Inside a compact pneumatic valve, a small circuit board with two position switches has to hang from the air cylinder. The switches are set before the plastic housing goes on, so the housing can't carry the board. Design the support between them.

The datum is the point midway between two M3 tapped holes in the cylinder's flat underside. The holes are 6.4 mm apart across the cylinder and threaded 6.6 mm deep. Lengths run along the cylinder, away from the valve's body.

- The flat runs from -6 to +9 mm. The round barrel beyond it lies 0.1 mm clear of the flat's plane.
- The board is 1.6 mm thick, its upper face 6.35 mm below the flat. It has 3.2 mm holes at 26.5 and 36 mm on the centre line.
- The switches stand on the board from 42 mm onward.
- An earth terminal begins 7 mm to one side of the centre line.

The load is about 6 g of board and switches, plus the light push of the switch levers over five million cycles. Keep the support under 15 g. Yearly need: 3,000.

The gap between flat and board is 6.35 mm, which is a stock thickness of flat bar. A 12.7 x 6.35 mm bar in 6061 therefore needs only sawing to length, drilling and tapping in a jig, and tumbling. It weighs about 9 g (3.3 cm³ × 2.7 g/cm³); steel would be about 26 g, over the limit.

The bar is 43 mm long, from -3.5 to 39.5 mm. That leaves 3.5 mm beyond the centre of the outermost hole at each end, so the bar backs a 6 mm washer all round, and it stops short of the switches. Its half width of 6.35 mm passes the earth terminal.

Two 3.2 mm holes side by side take the screws into the cylinder. Their play lets the fitter set the rail parallel to the barrel before tightening.

The rail's two holes for the board screws are tapped M3 right through. An 8 mm screw, less the board and a 0.4 mm washer, enters 6 mm of the 6.35 mm, so its tip can't touch the barrel.

The part in FreeCAD (millimetres):

```python
"""Board rail. The brief's datum, on the cylinder's flat, is at (30, 0, 6.35) here; the board lies against z = 0."""

import FreeCAD as App
import Part
from FreeCAD import Vector

PLAY = 0.2
RAIL_FROM, RAIL_TO, RAIL_W, RAIL_T, RAIL_PITCH, BOARD_SCREWS_AT = 26.5, 69.5, 12.7, 6.35, 6.4, (56.5, 66)
TAPS_AT = 30
BOLT_D = 3

rail = Part.makeBox(RAIL_TO - RAIL_FROM, RAIL_W, RAIL_T, Vector(RAIL_FROM, -RAIL_W / 2, 0))

holes = [
    Part.makeCylinder((BOLT_D + PLAY) / 2, RAIL_T + 2, Vector(TAPS_AT, y, -1))
    for y in (-RAIL_PITCH / 2, RAIL_PITCH / 2)
]
holes += [Part.makeCylinder(BOLT_D / 2, RAIL_T + 2, Vector(at, 0, -1)) for at in BOARD_SCREWS_AT]

result = rail.cut(holes)
Part.show(result)
```
